- Inside a centrifuge's plastic lid, this part closes the chamber against rotor fragments and carries all that is fixed to the lid.
- Datum: spin axis; x to the user's left, y to the front, in mm. The chamber's opening has a radius of 155.
- M5 screws from below: hinges at x ±111.25 and ±129.75, y −163.1; striker at (±11, 184); strut bracket at (145.2, −114) and (145.2, −128).
- Cover, 4.2 tapping screws from below: (±155, 115), (±70, 182), (±160, −75), (±60, −170).
- Air guide, 2.9 tapping screws from above: radius 119, at 45, 135, 225 and 315°.
- Users look through on the axis to see whether the rotor turns. Its knob there is 44 across.
- Room in the cover: x ±181.5, y −188.5 to 198.
- Worst load: 70 N on the open lid's front edge, y 233, held by the strut at y −121.
- 3,000 a year.

Everything on the lid meets in this plate, so it is one flat piece of 3 mm S355, laser-cut and powder-coated. S355 stretches before it tears, which a guard needs; the burst itself is to be tested.

It measures 360 × 383 mm and overlaps the chamber's opening by at least 25 mm all round. Its mass is 360 × 383 × 3 × 7.85 × 10⁻⁶ = 3.2 kg.

A push on the open lid bends it most at the strut bracket's front screw. There the mean stress over the width is 70 × 347 / (354 × 3² / 6) = 46 MPa. It is higher near the bracket, as the strut pulls on one side only.

Three millimetres are thin for M5 threads, so eight 6.4 mm holes take pressed-in nuts. The cover's screws pass through 4.8 mm holes, the guide's through 3.4 mm.

The sight hole is only 18 mm wide, so the 44 mm knob can't come through it.

The model, in build123d:

```python
"""Lid liner."""

from math import cos, radians, sin
from build123d import *

SIDES = (-1, 1)
CLEAR = {3: 3.4, 4: 4.5, 5: 5.5, 6: 6.6}
CLINCH = {4: (5.4, 7.9, 2), 5: (6.4, 8.7, 2), 6: (8.7, 11, 4)}  # shank, body, height


def polar(r, angle):
    return r * cos(radians(angle)), r * sin(radians(angle))


def mirrored(points):
    return [(s * x, y) for x, y in points for s in SIDES]


SHEET = 1.5
HALF_W = 180
REAR = -180
LID_FRONT = 201
LINER_T = 3
LINER_REAR = -186
COVER_SCREWS = mirrored([(155, 115), (70, 182), (160, -75), (60, -170)])
GUIDE_SCREWS = [polar(119, a) for a in range(45, 360, 90)]
SIGHT_D = 18
HINGE_X = 120.5
HINGE_OUT = 2.6
LEAF_PITCH = 18.5
LEAF_SCREW_Y = 18
HINGE_Y = REAR + SHEET - HINGE_OUT
STRUT_X = 157
STRUT_TOP_Y = -121
EYE_T = 6
BRACKET_HOLES = mirrored([(7, -15)])
LOCK_Y = 184
STRIKER_HOLES = mirrored([(11, 0)])


def outline(points):
    """A face through corners (u, v) or (u, v, radius)."""
    with BuildSketch() as s:
        with BuildLine():
            Polyline(*[p[:2] for p in points], close=True)
        make_face()
        for u, v, r in (p for p in points if len(p) == 3):
            fillet(s.vertices().sort_by_distance((u, v, 0))[0], r)
    return s.sketch


def both_sides(points):
    return outline([*points, *[(-p[0], *p[1:]) for p in reversed(points)]])


BRACKET_X = STRUT_X + EYE_T / 2 + 0.2
LEAF_SCREW_XS = [s * HINGE_X + k * LEAF_PITCH / 2 for s in SIDES for k in SIDES]
LINER_NUTS = [*[(x, HINGE_Y + LEAF_SCREW_Y) for x in LEAF_SCREW_XS], *[(x, LOCK_Y + y) for x, y in STRIKER_HOLES], *[(BRACKET_X + v, STRUT_TOP_Y + u) for u, v in BRACKET_HOLES]]

with BuildPart() as p:
    with BuildSketch():
        add(both_sides([(HALF_W, LINER_REAR, 4), (HALF_W, LID_FRONT - 4, 4)]))
        for d, places in ((SIGHT_D, [(0, 0)]), (4.8, COVER_SCREWS), (CLEAR[3], GUIDE_SCREWS), (CLINCH[5][0], LINER_NUTS)):
            with Locations(*places):
                Circle(d / 2, mode=Mode.SUBTRACT)
    extrude(amount=LINER_T)

result = p.part
```
